Four of these hold each head on the barrel of an air cylinder, and customers bolt their feet or flanges to the same four points with M6 screws. A foot must come off without the head coming loose.

Measured from the head's end face: the head has an open recess 7 mm deep, then a 10.3 mm bore down to 19.7 mm, then 6.4 mm through to the barrel at 31 mm. A lock washer 0.7 mm thick lies on the step. The barrel is aluminium, tapped M6 for 17 mm. Nothing may stand out of the end face, since the foot lies flat on it.

At 8 bar each one carries up to 320 N from the air, and as much again if one foot takes the whole thrust. Tightening is from the end face only. 3,200 a year.

A stock cap screw has no thread in its head, so this is turned from free-cutting steel, broached and nickel plated.

The head is a sleeve, 10 mm across and 18.5 mm long, which with the washer ends 0.5 mm inside the end face. A 19 mm sleeve would end flush only if every size were exact. With the usual ±0.2 mm on the sleeve and on the depth of its step, it could stand 0.4 mm out of the end face and hold the foot off; this one stays at least 0.1 mm inside. Its holes are measured from the open end. The M6 shank is 27 mm long and reaches 15 mm into the aluminium, 2.5 diameters.

Key and foot screw share one hole. A hexagon of 6 mm across flats, 4 mm deep, takes the key and is wide enough for an M6 screw to pass. Below it the M6 thread runs from 5 to 13.5 mm deep. The hexagon's corners leave 1.5 mm of wall.

The foot's screw therefore turns in the sleeve, and the lock washer has to keep the sleeve from turning with it, which is to be tested. A tight foot also pulls the sleeve away from that washer, and at equal torque could leave it no grip. So the corner screws are to be tightened to 6 N m, about 5 kN, and the foot's screws to only 3 N m, about 2.5 kN; less the load, that leaves some 1.9 kN on the washer. The foot's instructions must give this limit. The load of 640 N is small for an M6 shank.

CAD program (CadQuery, mm):

```python
"""Corner screw. Its head stands on z = 0 and its shank points down."""

from math import cos, radians, tan
import cadquery as cq

DRILL_POINT = 140
SLEEVE_D, SLEEVE_CHAMFER, SLEEVE_SOCKET = 10, 0.5, 6
SLEEVE_L = 18.5  # with the washer, ends 0.5 mm inside the head's end face
SOCKET_HEX_DEPTH = 4
SOCKET_PILOT = 6.1
SOCKET_PILOT_DEPTH = 5
MOUNT_THREAD, MOUNT_THREAD_DEPTH, MOUNT_DRILL_DEPTH = 6, 13.5, 15.5
CORNER_THREAD = 6
CORNER_L = 27
CORNER_CHAMFER = 0.7
M6_CORE = 5


def turned(profile):
    """A body of revolution from (radius, height) points."""
    return cq.Workplane("XZ").polyline(profile).close().revolve(360, (0, 0, 0), (0, 1, 0))


def drilled(d, depth, point=DRILL_POINT):
    """The room that a drill leaves below z = 0; depth is that of its full diameter."""
    return turned([(0, 0), (d / 2, 0), (d / 2, -depth), (0, -depth - d / 2 / tan(radians(point / 2)))])


head, shank = SLEEVE_D / 2, CORNER_THREAD / 2
pilot, core = drilled(SOCKET_PILOT, SOCKET_PILOT_DEPTH), drilled(M6_CORE, MOUNT_DRILL_DEPTH)
top = cq.Workplane("XY", origin=(0, 0, SLEEVE_L))
thread = top.circle(MOUNT_THREAD / 2).extrude(-MOUNT_THREAD_DEPTH)
socket = top.polygon(6, SLEEVE_SOCKET / cos(radians(30))).extrude(-SOCKET_HEX_DEPTH)

screw = (
    turned([(0, -CORNER_L), (shank - CORNER_CHAMFER, -CORNER_L), (shank, CORNER_CHAMFER - CORNER_L), (shank, 0), (head, 0),
            (head, SLEEVE_L - SLEEVE_CHAMFER), (head - SLEEVE_CHAMFER, SLEEVE_L), (0, SLEEVE_L)])
    .cut(thread)
    .cut(pilot.translate((0, 0, SLEEVE_L)))
    .cut(core.translate((0, 0, SLEEVE_L)))
    .cut(socket)
)

result = screw
```
